Tubular frame of a small servo motor, 20,000 a year, in coolant splash. Datum: front face and axis, z rearward, y up.
- Stator, 55 ±0.04 across, shrunk in from the front, rear face at z 56.1. Its nose, 3 wide and 1 high at -75° from x, must carry 4.5 Nm even hot.
- Bracket spigots 2.5 long: 54.88 at the front, 53.96 at the rear, z 80.
- M3 screws reach 9.7 into the front at (±26.5, ±16). M2.5 screws reach 4.7 into the rear there, and 6 at (15.5, ±26) and (-15.5, -26).
- Top: socket at z 70.5 with a 10.8 square skirt pointing inward. M2 screws reach in 2.7 at x 11.4, z 74.5 and x -11.4, z 66.5.
- Rear: M3 x 6 earth screw with 6 mm washer, near (-15, 25), its lead from inside.
- M5 heads, 8.5 across, at (±24.75, ±24.75).
- Stay within 60 square.

The section is the same from end to end, so it is extruded in 6063-T6, which also carries the heat out. Its groove, 3.2 wide, takes the stator's nose and so holds the torque when heat loosens the shrink fit.

The bore is 54.92, for 0.08 of grip, up to a step at 56.1 where the stator stops; behind it the bore is 54. Heating by 130 °C opens it 54.92 x 23e-6 x 130 = 0.16, enough to drop the stator in.

The corners are cut back to flats about 39 wide, which clears the M5 heads by 1.0. The 4 mm root radius there keeps 1.6 of wall; a sharp root would break through.

Threads are 11 deep for the front M3 screws, 6 and 7 for the M2.5. The M2 holes are blind, so coolant can't pass. The window is 11.2 square. The earth screw has a bare pocket 6.4 across and 6.4 deep, open to the bore for the lead.

The model, in CadQuery:

```python
"""Housing."""

import math
import cadquery as cq

FLANGE_T = 5.5
TIE_X, TIE_Y = 26.5, 16
PITCH = {2: 0.4, 2.5: 0.45, 3: 0.5, 4: 0.7}
DRILL_POINT = 140
LEAD_IN = 0.4
BODY = 59.4
TOP_FLAT, SIDE_FLAT = 38.6, 39
ROOT_R, TOP_EDGE_R, SIDE_EDGE_R = 4, 0.8, 1.6
HOUSING_L = 80
STATOR_BORE, REAR_BORE = 54.92, 54  # a shrink fit for the stator
KEY_ANGLE, NOSE_W, NOSE_H, NOSE_PLAY = -75, 3, 1, 0.2  # the yoke's nose in a groove of the extrusion clocks the stator and takes its torque
WINDOW, WINDOW_R = 11.2, 2.5
TIE_TAP, COVER_TAP, BRACKET_TAP, SOCKET_TAP, EARTH_TAP = 11, 6, 7, 3.4, 5.8  # depths of thread
BRACKET_X, BRACKET_Y = 15.5, 26
EARTH_SPOT, EARTH_POCKET_D, EARTH_POCKET_DEPTH = (-14.9, 25.2), 6.4, 6.4  # a bare seat in the rear face
SHEET_T, SHEETS = 0.35, 136
STACK_L = SHEETS * SHEET_T
STACK_AT = 14
STACK_END_AT = STACK_AT + STACK_L
STATOR_D = 55
SOCKET_AT = 76
TOWER_HOLE_X = 11.4
TOWER_HOLE_Y = 4


def slope(degrees):
    return math.tan(math.radians(degrees))


def corners(x, y):
    return [(x, y), (-x, y), (-x, -y), (x, -y)]


def four_ways(quarter):
    """A quarter of an outline, mirrored about both axes."""
    half = quarter + [(-x, y) for x, y in reversed(quarter)]
    return half + [(-x, -y) for x, y in half]


def turned(points):
    """A body of revolution about Z through (radius, z) points."""
    return cq.Workplane("XZ").polyline(points).close().revolve(360, (0, 0, 0), (0, 1, 0))


def drill_depth(size, thread):
    return thread + 2 * PITCH[size]


def tapped_hole(size, thread):
    """A blind thread along -Z, with its tap-drill hole and point."""
    core, depth = (size - PITCH[size]) / 2, drill_depth(size, thread)
    return turned([(0, 0), (size / 2, 0), (size / 2, -thread), (core, -thread), (core, -depth),
                   (0, -depth - core / slope(DRILL_POINT / 2))])


def tapped_holes(face, spots, size, thread):
    """Tapped holes at the spots of a workplane that faces out of the part."""
    return face.pushPoints(spots).eachpoint(tapped_hole(size, thread).val(), useLocalCoordinates=True)


def body_block():
    """The housing's outline, extruded: a square with relieved corners."""
    half, top, side = BODY / 2, TOP_FLAT / 2, SIDE_FLAT / 2
    roots = cq.selectors.BoxSelector((-top - 1, -side - 1, 0), (top + 1, side + 1, HOUSING_L))
    return (
        cq.Workplane("XY")
        .polyline(four_ways([(half, side), (top, side), (top, half)]))
        .close()
        .extrude(HOUSING_L)
        .edges("|Z").edges(roots).fillet(ROOT_R)
        .edges("|Z and (>X or <X)").fillet(SIDE_EDGE_R)
        .edges("|Z and (>Y or <Y)").fillet(TOP_EDGE_R)
    )


def housing_bore():
    """From front to rear: (radius, z). The stator stops on the step."""
    step = STACK_END_AT - FLANGE_T
    return [(STATOR_BORE / 2 + LEAD_IN, 0), (STATOR_BORE / 2, LEAD_IN), (STATOR_BORE / 2, step), (REAR_BORE / 2, step),
            (REAR_BORE / 2, HOUSING_L - LEAD_IN), (REAR_BORE / 2 + LEAD_IN, HOUSING_L)]


SOCKET_SCREWS = [(-TOWER_HOLE_X, TOWER_HOLE_Y), (TOWER_HOLE_X, -TOWER_HOLE_Y)]
BRACKET_SCREWS = [(BRACKET_X, BRACKET_Y), (-BRACKET_X, -BRACKET_Y), (BRACKET_X, -BRACKET_Y)]


def key_groove():
    length = NOSE_W + 1
    return (
        cq.Workplane("XY")
        .box(length, NOSE_W + NOSE_PLAY, HOUSING_L, centered=(False, True, False))
        .edges("|Z").fillet(0.4)
        .translate((STATOR_D / 2 + NOSE_H + NOSE_PLAY - length, 0, 0))
        .rotate((0, 0, 0), (0, 0, 1), KEY_ANGLE)
    )


top = cq.Plane(origin=(0, BODY / 2, SOCKET_AT - FLANGE_T), xDir=(-1, 0, 0), normal=(0, 1, 0))
front = cq.Plane(origin=(0, 0, 0), xDir=(1, 0, 0), normal=(0, 0, -1))

housing = body_block().cut(key_groove()).cut(turned([(0, 0), *housing_bore(), (0, HOUSING_L)]))

window = cq.Workplane(top).rect(WINDOW, WINDOW).extrude(-BODY / 4).edges("|Y").fillet(WINDOW_R)
housing = housing.cut(window)
housing = housing.cut(tapped_holes(cq.Workplane(top), SOCKET_SCREWS, 2, SOCKET_TAP))
housing = housing.cut(tapped_holes(cq.Workplane(front), corners(TIE_X, TIE_Y), 3, TIE_TAP))

earth_pocket = (
    cq.Workplane("XY", origin=(0, 0, HOUSING_L))
    .pushPoints([EARTH_SPOT])
    .circle(EARTH_POCKET_D / 2)
    .extrude(-EARTH_POCKET_DEPTH)
)
housing = housing.cut(earth_pocket)
for spots, z, size, depth in ((corners(TIE_X, TIE_Y), HOUSING_L, 2.5, COVER_TAP), (BRACKET_SCREWS, HOUSING_L, 2.5, BRACKET_TAP),
                              ([EARTH_SPOT], HOUSING_L - EARTH_POCKET_DEPTH, 3, EARTH_TAP)):
    housing = housing.cut(tapped_holes(cq.Workplane("XY", origin=(0, 0, z)), spots, size, depth))

result = housing
```
